- Supports a long hinge rod between two flaps at the front of a flail housing, so that the rod doesn't sag or bow.
- The rod is M10 threaded bar, pushed in from one side through all the supports in line.
- Above it is the flat underside of the housing's 3 mm steel lip, 34 mm from the rod's centre. The flat is about 55 mm from front to back.
- The flaps' eyes to left and right are 5 mm apart, 15 mm in outside diameter, and must turn freely.
- Growth pushes the flaps and with them the rod, forward or back, with up to 150 N at one support.
- Exposed to mulch and washing water. 2,100 a year.

Only 5 mm is free between the flaps, so the support has to be a flat plate on edge. I laser-cut it from 4 mm S235, which leaves 0.5 mm on each side, and weld its top edge to the lip.

The hole is 11 mm for a 10 mm rod. Seven of these are welded in a row, and the extra play lets the rod pass although they never line up exactly.

The plate is 24 mm wide, which leaves 6.5 mm of metal beside the hole and fits easily on the lip's flat. It ends 12 mm below the rod's centre, with corners rounded to 10 mm so that mulch slides off. At the weld, 150 N × 34 mm gives 5.1 Nm on a section of 384 mm³, or 13 MPa. Strength isn't the limit here; a thinner plate would only leave more gap and less to weld.

The model, in CadQuery:

```python
"""Flap hanger. Carries the rod between two flaps, square to the hood's lip."""

import cadquery as cq

HOOD_T = 3
HOOD_BACK, HOOD_TOP = -224, 220
HOOD_LINE = [(278, 68), (225, 83), (170, 168), (40, HOOD_TOP), (-182, HOOD_TOP), (HOOD_BACK, 163), (HOOD_BACK, 44), (-198, -65)]
FLAP_ROD_AT = (240, 40)
FLAP_ROD_HOLE = 10.5
HANGER_T = 4

LIP_WAY = (cq.Vector(HOOD_LINE[0]) - cq.Vector(HOOD_LINE[1])).normalized()

rise = (cq.Vector(FLAP_ROD_AT) - cq.Vector(HOOD_LINE[1])).cross(LIP_WAY).z - HOOD_T

result = (
    cq.Workplane("XY")
    .moveTo(0, (rise - 12) / 2)
    .rect(24, rise + 12)
    .extrude(HANGER_T)
    .edges("|Z")
    .edges("<Y")
    .fillet(10)
    .faces(">Z")
    .workplane(origin=(0, 0, 0))
    .hole(FLAP_ROD_HOLE + 0.5)
)
```
